The vertical rotor shaft of a small unmanned helicopter runs in two ball bearings between a pair of upright side plates. This part holds one bearing and ties the plates together.

- Bearing: 10 x 19 x 5 mm, on the shaft axis, midway between the plates.
- Plates: inner faces 60 mm apart, 1.9 mm thick. Each has two 3.2 mm holes, 8 mm either side of the shaft axis on one level line, for M3 x 8 screws.
- The bearing's outer face lies 4 mm from that line.
- Load: 220 N radial, and 162 N axial pressing the bearing into the part.
- A gear hub 24 mm across turns on the same axis, 6 mm from the line of holes.
- Outdoors, with oily exhaust.
- 2,000 a year.

The bearing must stay square to the shaft while the part also braces two thin plates. One aluminium block, milled from 6061-T6, does both; a bearing plate with separate spacers would add joints that can shift.

The block is 60 x 26 x 8 mm. At 8 mm thick its face is 4 mm from the screw line, which leaves 2 mm to the gear hub. The seat is 5 mm deep and 0.01 mm under the bearing's 19 mm, for a light press. Behind it a 17 mm bore leaves a lip 1 mm wide and 3 mm thick. The axial load presses on that lip at about 162 / 57 = 3 MPa.

Two M3 threads in each end are 7 mm deep, enough for the 6.1 mm of screw that passes the plate. Two 18 x 7 mm slots take out weight. They leave 3.5 mm of wall beside the bearing seat.

CAD program (FreeCAD, mm):

```python
"""Bearing block. Z is the shaft axis. The line of screws lies at z = 4, and the bearing's outer face looks up at z = 8."""

import FreeCAD as App
import Part
from FreeCAD import Vector

X = Vector(1, 0, 0)
Z = Vector(0, 0, 1)
CRANK_THREAD = 6.35  # 1/4-28 UNF
PITCH = {2: 0.4, 2.5: 0.45, 3: 0.5, 4: 0.7, 6: 1.0, CRANK_THREAD: 0.907, 10: 1.0}
LEAD_IN = 0.3
SEAT_TIGHT = 0.01
BEARINGS = {"6800": (10, 19, 5), "6705": (25, 32, 4), "MR148": (8, 14, 4), "MR117": (7, 11, 3), "MR105": (5, 10, 4), "MR85": (5, 8, 2.5), "MR63": (3, 6, 2.5)}
INSIDE = 30
BLOCK_L = 26
BLOCK_T = 8
BLOCK_SCREW = 8


def drill(d, depth, out, *mouths):
    """Holes that go in at these points of a face that looks along out."""
    return [Part.makeCylinder(d / 2, depth, Vector(*mouth), out * -1) for mouth in mouths]


def tap(d, depth, out, *mouths):
    """Blind threads, with the core hole two pitches deeper."""
    return drill(d, depth, out, *mouths) + drill(d - PITCH[d], depth + 2 * PITCH[d], out, *mouths)


def seat(d, depth, out, mouth):
    """A bearing seat with its lead-in."""
    lead_in = Part.makeCone(d / 2 - 0.01, d / 2 + LEAD_IN, LEAD_IN, Vector(*mouth) - out * LEAD_IN, out)
    return drill(d, depth, out, mouth) + [lead_in]


def frame_threads(ys, z, depth=7):
    holes = []
    for side in (-1, 1):
        holes += tap(3, depth, X * side, *[(side * INSIDE, y, z) for y in ys])
    return holes


def slot(x, length, width):
    """A slot along y, through the block."""
    r = width / 2
    y = length / 2 - r
    a, b = Vector(x + r, -y, 0), Vector(x + r, y, 0)
    c, d = Vector(x - r, y, 0), Vector(x - r, -y, 0)
    wire = Part.Wire([
        Part.LineSegment(a, b).toShape(),
        Part.Arc(b, Vector(x, y + r, 0), c).toShape(),
        Part.LineSegment(c, d).toShape(),
        Part.Arc(d, Vector(x, -y - r, 0), a).toShape(),
    ])
    return Part.Face(wire).extrude(Z * BLOCK_T)


_, outside, width = BEARINGS["6800"]
holder = Part.makeBox(2 * INSIDE, BLOCK_L, BLOCK_T, Vector(-INSIDE, -BLOCK_L / 2, 0))
corners = [e for e in holder.Edges if e.BoundBox.ZLength > BLOCK_T / 2]
holder = holder.makeFillet(1, corners)

cuts = [slot(-16.5, 18, 7), slot(16.5, 18, 7)]
cuts += drill(17, BLOCK_T, Z, (0, 0, BLOCK_T))
cuts += seat(outside - SEAT_TIGHT, width, Z, (0, 0, BLOCK_T))
cuts += frame_threads((-BLOCK_SCREW, BLOCK_SCREW), BLOCK_T / 2)
for tool in cuts:
    holder = holder.cut(tool)

result = holder.removeSplitter()
Part.show(result)
```
